Design the left end of the nose on a benchtop robot: it closes the open ends of two bent sheet panels and is the corner that hands and sleeves brush against.

- Datum: the base's front face (distances forward) and its underside (heights).
- The cheek stands between the panels' ends and the plane of the base's side, which lies 12 mm further out.
- Outline of the panels to be covered: top at height 104.5 out to 13 forward; slope down to 48.9 forward at 77.4; upright to 63.9; then back to an upright face 36.5 forward, down to the underside.
- The panels have folded tabs, 1.5 mm thick, with 3.4 mm holes at (25, 83), (10.5, 16) and (10.5, 44), forward and height.
- Load: knocks by hand only.
- 200 a year.

A solid piece is simplest here: the space is 12 mm thick and the panels bring their own tabs.

- **Material and process:** black acetal, milled from sheet. It needs no coating, and 200 a year don't call for a mould.
- **Outline:** it follows the panels and stands proud of them, by 1.8 mm on the slope and 3.5 mm at the lower face. The cut sheet ends are then hidden even if a bend is slightly off.
- **Edges:** the outline's corners have radii of 4 and 6 mm, and the outer rim is rounded by 3 mm where hands pass. The rear edge stays sharp, because it butts against the base.
- **Fixing:** three blind M3 threads, 7.5 mm deep, in the inner face. The screws come from inside through the tabs, so none shows. The drilled holes are 9 mm deep and leave 3 mm of plastic outside.

CAD program (build123d, mm):

```python
"""Left cheek. X = 0 is the panels' ends, Y = 0 the base's front face with forward as -Y, and the base's underside is at Z = 20."""

import math
from typing import NamedTuple
from build123d import *

PX = (1, 0, 0)
NY = (0, -1, 0)
STANDING = (Align.CENTER, Align.CENTER, Align.MIN)
PITCH = {3: 0.5, 4: 0.7, 5: 0.8, 6: 1, 8: 1.25}  # ISO 261, coarse
CORE = {3: 2.5, 4: 3.3, 5: 4.2, 6: 5, 8: 6.8}


class Holes(NamedTuple):
    """Like holes: their mouths, the way into the metal, and their sizes."""

    places: list
    way: tuple
    d: float
    depth: float
    kind: str = "drilled"
    pilot: float = 0  # drilled depth of a blind thread
    head: float = 0  # diameter of the counterbore or countersink
    sink: float = 0  # depth of the counterbore


def tapped(m, places, way, depth, blind=False):
    return Holes(places, way, m, depth, "tapped", depth + 3 * PITCH[m] if blind else 0)


BASE_W = 500
FLOOR_Z, DECK_Z = 20, 125  # underside and top of the base
PLATE = 2
SHEET = 1.5
FRAME_Z = DECK_Z - PLATE
NOSE_W = 476
NOSE_FLAT = 13
SLOPE_L, SLOPE_ANGLE = 45, 37
PANEL_Z = FRAME_Z + SHEET
SLOPE_RUN, SLOPE_DROP = SLOPE_L * math.cos(math.radians(SLOPE_ANGLE)), SLOPE_L * math.sin(math.radians(SLOPE_ANGLE))
SLOPE = Location((0, -NOSE_FLAT - SLOPE_RUN / 2, PANEL_Z - SLOPE_DROP / 2), (SLOPE_ANGLE, 0, 0))  # middle of the sloping face
END_TAB_SCREW = 10
FRONT_Y = -36.5
FRONT_TAB_SCREWS = (16, 44)
FRONT_TAB_SCREW = 26
CHEEK_T, CHEEK_ROUND = (BASE_W - NOSE_W) / 2, 3
CHEEK_OUTLINE = [(0, FLOOR_Z), (0, 126), (-14, 126, 6), (-50.5, 98.5, 6), (-50.5, 83.5, 6), (-40, 70, 6), (-40, FLOOR_Z, 4)]
FRONT = Plane((0, FRONT_Y, FLOOR_Z), PX, NY).location  # x to the right, y up, z outward


def spot(place, *xyz):
    """A point of a piece, where it lies in the robot."""
    return tuple((place * Pos(*xyz)).position)


CHEEK_SCREWS = [spot(SLOPE, 0, 0, -END_TAB_SCREW)[1:], *[spot(FRONT, 0, y, -FRONT_TAB_SCREW)[1:] for y in FRONT_TAB_SCREWS]]


def cheek_holes(hand):
    return tapped(3, [(0, y, z) for y, z in CHEEK_SCREWS], (hand, 0, 0), 7.5, blind=True)


def outline(corners):
    """A flat shape through corners (u, v) or (u, v, radius)."""
    area = sum(a[0] * b[1] - a[1] * b[0] for a, b in zip(corners, corners[1:] + corners[:1]))
    with BuildSketch() as flat:
        Polygon(*[c[:2] for c in corners[:: 1 if area > 0 else -1]], align=None)
        for u, v, radius in (c for c in corners if len(c) == 3):
            fillet(flat.vertices().sort_by_distance((u, v, 0))[0], radius)
    return flat.sketch


def drill(*groups):
    """Cuts groups of holes into the part that is being built."""
    for holes in groups:
        with Locations(*[Plane(place, z_dir=holes.way) for place in holes.places]):
            Cylinder(holes.d / 2, holes.depth, align=STANDING, mode=Mode.SUBTRACT)
            if holes.pilot:
                Cylinder((CORE[holes.d] if holes.kind == "tapped" else holes.d - 0.2) / 2, holes.pilot, align=STANDING, mode=Mode.SUBTRACT)
            if holes.sink:
                Cylinder(holes.head / 2, holes.sink, align=STANDING, mode=Mode.SUBTRACT)
            elif holes.head:
                Cone(holes.head / 2, holes.d / 2, (holes.head - holes.d) / 2, align=STANDING, mode=Mode.SUBTRACT)


hand = -1

with BuildPart() as part:
    with BuildSketch(Plane.YZ):
        add(outline(CHEEK_OUTLINE))
    extrude(amount=hand * CHEEK_T)
    rim = part.faces().sort_by(Axis.X)[-1 if hand > 0 else 0].edges()
    fillet([edge for edge in rim if edge.center().Y < -0.1], CHEEK_ROUND)
    drill(cheek_holes(hand))

result = part.part
```
